Three hundred of these gears a year turn the shaft of a cord holder, a quarter turn at every tie, one to one from a gear 42 mm straight below with module 1.5, 28 teeth, 20° pressure angle and a profile shift of +0.6. Measured along the 12 mm shaft from a ball bearing's face, whose inner ring is 17 mm across, a block with a 22 mm wide slot round the shaft reaches to 19.05 mm, the lower gear's teeth lie from 20.05 to 28.05 mm, and a wheel turns past at 29.05 mm; a table's underside is 22.7 mm above the axis. At rest a tooth of the lower gear points at the shaft, which must then stand at one set angle; a holder jammed at mid-move puts 26 × 25.6 / 61.9 = 10.8 N m on the gear, one jammed 9° from either end of its quarter turn 26 × 36.2 / 34.8 = 27 N m, and nearer the ends still more; grit can fall into the weekly grease.

The table decides the teeth. Unshifted, the tips would run at 22.5 mm radius, 0.2 mm under it. A shift of −0.6 brings them to 21.6 mm and leaves 1.1 mm. It also cancels the lower gear's +0.6, so the 42 mm centres hold. With 28 teeth the shift could go to (28 − 17.1) / 17.1 = 0.64 before hobbing undercut the roots.

The teeth stand beyond the block, so an 18 mm hub reaches back through its slot to the bearing, with 2 mm clear round it. The hub's end is chamfered to 17 mm, to press on the inner ring only.

A 3 mm cross pin through the hub takes 10,800 / 12 = 900 N in each of its two shear planes when the holder jams at mid-move. Its hole is in line with a tooth gap, so the pin also sets the shaft's angle to the lower gear. A jam 9° from either end of the turn puts 27,000 / 12 = 2,250 N on each plane. A coiled 3 mm pin shears at about 2,750 N a plane, so a jam in the first or last 7° can shear it; check the teeth for bending before a new one goes in.

The gear is C45, turned, hobbed and blackened. Its teeth are 8 mm wide to match the lower gear, and end 1 mm short of the passing wheel.

The model, in build123d:

```python
"""Holder gear."""

from math import acos, cos, degrees, pi, radians, sin, tan
from build123d import *

def polar(radius, angle, about=(0, 0)):
    return Vector(about) + Vector(radius * cos(radians(angle)), radius * sin(radians(angle)))


T19 = 19.05
LEAD_IN = 0.5
MAIN_BLOCK_X = 118
MAIN_OUT = MAIN_BLOCK_X + T19
PINNED_HUB_D = 18
GEAR_MODULE = 1.5
HOLDER_GEAR_TEETH = 28
GEAR_W = 8
HOLDER_GEAR_PIN = 10
GEAR_SHIFT = 0.6  # added on the lower gear and taken off the holder gear, whose tips run close under the table
GEAR_X = MAIN_OUT + 1
UP = (0, 0, 1)
DOWN = (0, 0, -1)
REAR = (0, 1, 0)
CUT, STANDING, MIDDLE = Mode.SUBTRACT, (Align.CENTER, Align.CENTER, Align.MIN), [(0, 0)]


def at_z(z, p):
    return Vector(Vector(p).X, Vector(p).Y, z)


def seat(point, way):
    """The piece's Z points that way."""
    return Plane(Vector(point), z_dir=way).location


def outline(corners):
    """A polygon; a third number rounds that corner."""
    corners = [tuple(c) for c in corners]
    with BuildSketch() as sketch:
        Polygon(*[c[:2] for c in corners], align=None)
        for c in corners:
            if len(c) > 2 and c[2]:
                fillet(sketch.vertices().sort_by_distance((*c[:2], 0))[0], c[2])
    return sketch.sketch


def involute(angle):
    return tan(angle) - angle


def half_tooth(module, teeth, shift, backlash, r):
    """Half the angle that a 20 degree involute tooth takes at radius r."""
    pressure, pitch_r = radians(20), module * teeth / 2
    thickness = module * (pi / 2 + 2 * shift * tan(pressure)) - backlash
    return degrees(thickness / (2 * pitch_r) + involute(pressure) - involute(acos(min(1, pitch_r * cos(pressure) / r))))


def gear_outline(module, teeth, shift=0, backlash=0.1, first=0):
    root, tip = module * (teeth / 2 + shift - 1.25), module * (teeth / 2 + shift + 1)
    start = max(root, module * teeth / 2 * cos(radians(20)))
    radii = [start + (tip - start) * f for f in (0, 0.1, 0.3, 0.6, 1)]
    halves = [half_tooth(module, teeth, shift, backlash, r) for r in radii]
    edges = []
    for k in range(teeth):
        a, step = first + 360 * k / teeth, 360 / teeth
        for side in (-1, 1):
            edges.append(Edge.make_spline([polar(r, a + side * h) for r, h in zip(radii, halves)]))
            if start > root:
                edges.append(Edge.make_line(polar(root, a + side * halves[0]), polar(start, a + side * halves[0])))
        edges.append(Edge.make_three_point_arc(polar(tip, a - halves[-1]), polar(tip, a), polar(tip, a + halves[-1])))
        edges.append(Edge.make_three_point_arc(polar(root, a + halves[0]), polar(root, a + step / 2), polar(root, a + step - halves[0])))
    return Face(Wire.combine(edges)[0])


def slab(sketch, z0, z1, mode=Mode.ADD, plane=Plane.XY):
    return extrude(plane.offset(z0) * sketch, z1 - z0, dir=plane.z_dir, mode=mode)


def turned(profile, mode=Mode.ADD):
    """Revolves (radius, z) corners about Z."""
    revolve(Plane.XZ * outline(profile), Axis.Z, mode=mode)


def stepped(z0, *steps, lead=0.5):
    """A shaft from z0 through steps (diameter, end), with a lead-in at both ends."""
    profile, z = [], z0
    for d, end in steps:
        profile += [(d / 2, z), (d / 2, end)]
        z = end
    first, last = profile[0][0], profile[-1][0]
    turned([(0, z0), (first - lead, z0), (first, z0 + lead), *profile[1:-1], (last, z - lead), (last - lead, z), (0, z)])


def peg(d, length, points, way, mode=Mode.ADD):
    with Locations(*[seat(p, way) for p in points]):
        Cylinder(d / 2, length, align=STANDING, mode=mode)


def drill(d, depth, points, way):
    peg(d, depth, points, way, CUT)


def bore(d, z0, z1, places=MIDDLE):
    drill(d, z1 - z0, [at_z(z0, p) for p in places], UP)


def lead_in(d, point, way):
    with Locations(seat(point, way)):
        Cone(d / 2 + LEAD_IN, d / 2 - LEAD_IN, 2 * LEAD_IN, align=STANDING, mode=CUT)


def fitted_bore(d, z0, z1, place=(0, 0)):
    bore(d, z0, z1, [place])
    lead_in(d, at_z(z0, place), UP)
    lead_in(d, at_z(z1, place), DOWN)


teeth = GEAR_X - MAIN_BLOCK_X
with BuildPart() as piece:
    slab(gear_outline(GEAR_MODULE, HOLDER_GEAR_TEETH, -GEAR_SHIFT, first=180 / HOLDER_GEAR_TEETH), teeth, teeth + GEAR_W)
    stepped(0, (PINNED_HUB_D, teeth + GEAR_W))
    fitted_bore(12, 0, teeth + GEAR_W)
    drill(3, PINNED_HUB_D, [(0, -PINNED_HUB_D / 2, HOLDER_GEAR_PIN)], REAR)

result = piece.part
```
